Four motor driver boards of a small delivery robot stand upright across the tail of its chassis frame. This part carries them. Datum: the frame's centreline (y), the top of its floor (z) and the rear end of its side walls (x, forward).

- Side walls: 3 mm thick, inner faces at y ±147, from z 10 to 86, with 4.1 mm holes at x 13, z 21 and 71.
- Boards: 58 wide and 80 high, backs at x 10, middles at y ±33 and ±93, z 50; M3 holes 50 apart across and 72 apart in height.
- Above: the chassis cover's underside at z 97; from x 23 forward also the frame's two inward lips, z 94 to 97, with 240 free between them.
- Below: a plastic pan that slopes up to z 6.6 at x 0.
- Kerb shocks and damp air; the bent frame's width scatters by some tenths.
- 50 a year.

The boards need a flat wall, and the side walls something to fasten to. One sheet of 2 mm 5052, laser-cut and bent, does both without tooling, which suits 50 a year.

The web has three flanges, all pointing forward and 24 mm deep overall. The two side flanges are 76 mm high and lie against the frame's walls. They measure 293 mm over their outer faces, which leaves 0.5 mm a side for the frame's scatter. Their 4.1 mm rivet holes are drilled through those of the frame, so that they always line up. The top flange, 236 mm wide, stiffens the free upper edge against kerb shocks and reaches the cover's underside at 97 mm.

There is no bottom flange. The web ends at 8 mm, 1.4 mm above the sloping pan. Sixteen holes of 4.2 mm take clinched posts, four to a board, so nobody has to hold nuts behind the web. Such a post needs about 6 mm from its centre to the sheet's edge, or the sheet bulges and holds it poorly. So the web's edge beside the top flange runs level at z 92 out to y ±125, 6 mm above the two posts at y ±118 and z 86, and only then slopes down to the side flanges. An edge that sloped all the way, from z 90 at the top flange, would leave these two only 3.9 mm.

The model, in build123d:

```python
"""Tail bulkhead."""

from build123d import *

FRAME_W = 300
FRAME_Z = 62
FRAME_H = 100
FRAME_T = 3
FRAME_PLAY = 0.5
FLOOR_Z, FRAME_TOP = FRAME_Z + FRAME_T, FRAME_Z + FRAME_H
BULKHEAD_T = 2
BULKHEAD_FLANGE = 24
BULKHEAD_HOLE_X = 13
BULKHEAD_TOP_W, BULKHEAD_FOOT_W, BULKHEAD_SIDE_Z = 236, 272, (10, 86)
BULKHEAD_SHOULDER = (125, 92)  # the web's edge is level out to here, 6 above the outermost posts
RIVET_Z = (86, 136)
CLINCH_HOLE = 6.4
STANDOFF_HOLE = 4.2
DRIVER_HOLES = (72, 50)
DRIVER_Y = (33, 93)
DRIVER_Z = (115, 113)
RIVET_HOLE = 4.1


def corners(length, width, x=0, y=0):
    return [(x + i * length / 2, y + k * width / 2) for i in (1, -1) for k in (1, -1)]


def bend(start, end, out, up, thickness):
    """A quarter bend of inside radius one thickness: it leaves the inner face's edge start-end along out, and turns toward up."""
    start, along = Vector(start), Vector(end) - Vector(start)
    centre = start + Vector(up) * thickness
    across = Plane(centre, out, Vector(out).cross(Vector(up)))
    with BuildPart() as corner:
        with BuildSketch(across):
            Circle(2 * thickness)
            Circle(thickness, mode=Mode.SUBTRACT)
            Rectangle(3 * thickness, 3 * thickness, align=(Align.MIN, Align.MAX), mode=Mode.INTERSECT)
        extrude(amount=along.length, dir=along.normalized())
    return corner.part


FRAME_ROOM = FRAME_W / 2 - FRAME_T - FRAME_PLAY  # half the width of what slides in


def driver_posts(ys, z):
    return [post for y in ys for side in (1, -1) for post in corners(*DRIVER_HOLES[::-1], side * y, z - FLOOR_Z)]


web_holes = [(driver_posts(DRIVER_Y, DRIVER_Z[0]), STANDOFF_HOLE)]
top_holes = ()
foot_holes = ()

t, half, height = BULKHEAD_T, FRAME_ROOM, FRAME_TOP - FLOOR_Z
low, high = BULKHEAD_SIDE_Z
top, foot, leg = BULKHEAD_TOP_W / 2, BULKHEAD_FOOT_W / 2, BULKHEAD_FLANGE - 2 * t
web = [(foot, low - 2), (half - 2 * t - 2, low), (half - 2 * t, low), (half - 2 * t, high), (half - 2 * t - 2, high), BULKHEAD_SHOULDER, (top, BULKHEAD_SHOULDER[1]), (top, height - 2 * t)]
bends = [bend((t, -top, height - 2 * t), (t, top, height - 2 * t), (0, 0, 1), (1, 0, 0), t),
         *[bend((t, side * (half - 2 * t), low), (t, side * (half - 2 * t), high), (0, side, 0), (1, 0, 0), t) for side in (1, -1)]]
flanges = [(height - t, BULKHEAD_TOP_W, top_holes)]
if foot_holes:
    web = [(foot, 2 * t), *web]
    bends.append(bend((t, -foot, 2 * t), (t, foot, 2 * t), (0, 0, -1), (1, 0, 0), t))
    flanges.append((0, BULKHEAD_FOOT_W, foot_holes))
with BuildPart() as plate:
    with BuildSketch(Plane.YZ):
        Polygon(*web, *[(-y, z) for y, z in web[::-1]], align=None)
        for places, diameter in web_holes:
            with Locations(places):
                Circle(diameter / 2, mode=Mode.SUBTRACT)
    extrude(amount=t)
    add(bends)
    for z, width, holes in flanges:
        with BuildSketch(Plane.XY.offset(z)):
            with Locations((2 * t + leg / 2, 0)):
                Rectangle(leg, width)
            for _, y in holes:
                with Locations((BULKHEAD_HOLE_X, y)):
                    Circle(CLINCH_HOLE / 2, mode=Mode.SUBTRACT)
        extrude(amount=t)
    with BuildSketch(Plane.XZ.offset(-half), Plane.XZ.offset(half - t)):
        with Locations((2 * t + leg / 2, (low + high) / 2)):
            Rectangle(leg, high - low)
        with Locations([(BULKHEAD_HOLE_X, z - FLOOR_Z) for z in RIVET_Z]):  # drilled through the frame's holes
            Circle(RIVET_HOLE / 2, mode=Mode.SUBTRACT)
    extrude(amount=t)

result = plate.part
```
